- Keeps the hinge of a knife switch pressed together: two copper blades on a fixed tongue, with one part outside each blade.
- Wanted: 750 to 900 N, and no more than 15% lost when each side wears by 0.1 mm.
- Both sit on one M6 bolt, pitch 1 mm, under its head and under a 12 mm plain washer. The fitter sets the force by turning the nut one turn past touching.
- Measured from the bolt's centre, the blade ends at 15.5, and a pin 5.8 across stands 1 proud of the blade at 22.
- The hinge turns by hand through 48°. No current passes through the bolt.
- Indoor air, some grease; 30,000 a year.

One turn is 1 mm, shared by two washers, so each must give its force at 0.5 mm of travel. A disc spring does that in almost no height.

The size is 25 outside, 6.4 inside and 0.8 thick, with a free height of 1.9, so the cone is 1.1 deep. The disc spring formula gives about 830 N at 0.5 mm and about 740 N at 0.4, a loss of some 12%. The cone is deep for its thickness, which flattens the force curve and makes it forgiving of wear.

The 25 mm rim stays on the blade and clears the pin by 6.6 mm. A small flat crown, 7.5 across, meets the bolt head or plain washer.

It is blanked from annealed spring strip, coned, then hardened and tempered. Pressing it flat once settles its height before plating and baking.

The model, in FreeCAD:

```python
"""Dished washer. A preset disc spring to DIN 2092, at its free height. The pivot nut is set one turn past touching and locked:
that flattens each by 0.5 mm and gives about 830 N, which 0.1 of wear a side lowers by an eighth."""

import FreeCAD as App
import Part
from FreeCAD import Vector

DISH_D, DISH_H = 25, 1.9
DISH_TOP = 7.5
DISH_HOLE = 6.4
DISH_T = 0.8

under = [
    Vector(DISH_HOLE / 2, 0, DISH_H - DISH_T),
    Vector(DISH_TOP / 2, 0, DISH_H - DISH_T),
    Vector(DISH_D / 2, 0, 0),
]
upper = [p + Vector(0, 0, DISH_T) for p in reversed(under)]
profile = Part.Face(Part.makePolygon(under + upper + [under[0]]))
washer = profile.revolve(Vector(0, 0, 0), Vector(0, 0, 1), 360)

result = washer
Part.show(result)
```
